A spraying drone of 45 kg stands on two of these runners, one on each side. Measure fore and aft from the runner's middle.

Two leg fittings, each 46 mm long with a bore for a 20 mm round member, sit at ±66. An M4 bolt passes through each, across the runner and 24 degrees off level. Outside them a soft foot sleeve, 170 mm long, is stretched on at each end, from 105 to 275. The ends will be plugged against mud.

The aircraft parks on slopes of up to 20 degrees; its centre of mass is up to 580 mm above ground, highest with the tank empty and the battery out, and within 50 mm of the middle. In a hard landing each sleeve can take 660 N upward at its own middle. Wet soil, stones and pesticide are normal. 400 a year.

On a 20 degree slope the centre of mass moves 580 x tan 20 + 50 = 261 mm from the middle. The sleeves support the runner out to 275, so it does not tip. I make the tube 600 mm long, which leaves 25 mm beyond each sleeve.

A landing bends the free end, and most at the fitting's bolt, as the bore is loose round the tube. From the bolt at 66 to the sleeve's middle at 190 is 124 mm, so 660 N gives 82 N m. A 6061-T6 tube of 20 mm with a 2 mm wall (464 mm³, about 430 through the bolt's holes) sees 190 MPa, under its yield of about 240.

The part is sawn from stock tube and drilled twice, 4.2 mm, at ±66. The holes lie inside the fittings, 24 degrees off level and so near the neutral axis for upward loads. The runner is the same from either end, so it cannot be fitted the wrong way round.

The part in CadQuery (millimetres):

```python
"""Skid, along z from one end: its middle lies at z = 300, and its bolt holes run along x."""

import cadquery as cq

LEG_D = 20
LEG_WALL = 2
LEG_Y = 66
SKID_L = 600

result = (
    cq.Workplane("XY")
    .circle(LEG_D / 2)
    .circle(LEG_D / 2 - LEG_WALL)
    .extrude(SKID_L)
)

bolt_holes = (
    cq.Workplane("YZ")
    .pushPoints([(0, SKID_L / 2 + y) for y in (LEG_Y, -LEG_Y)])
    .circle(4.2 / 2)
    .extrude(LEG_D, both=True)
)

result = result.cut(bolt_holes)
```
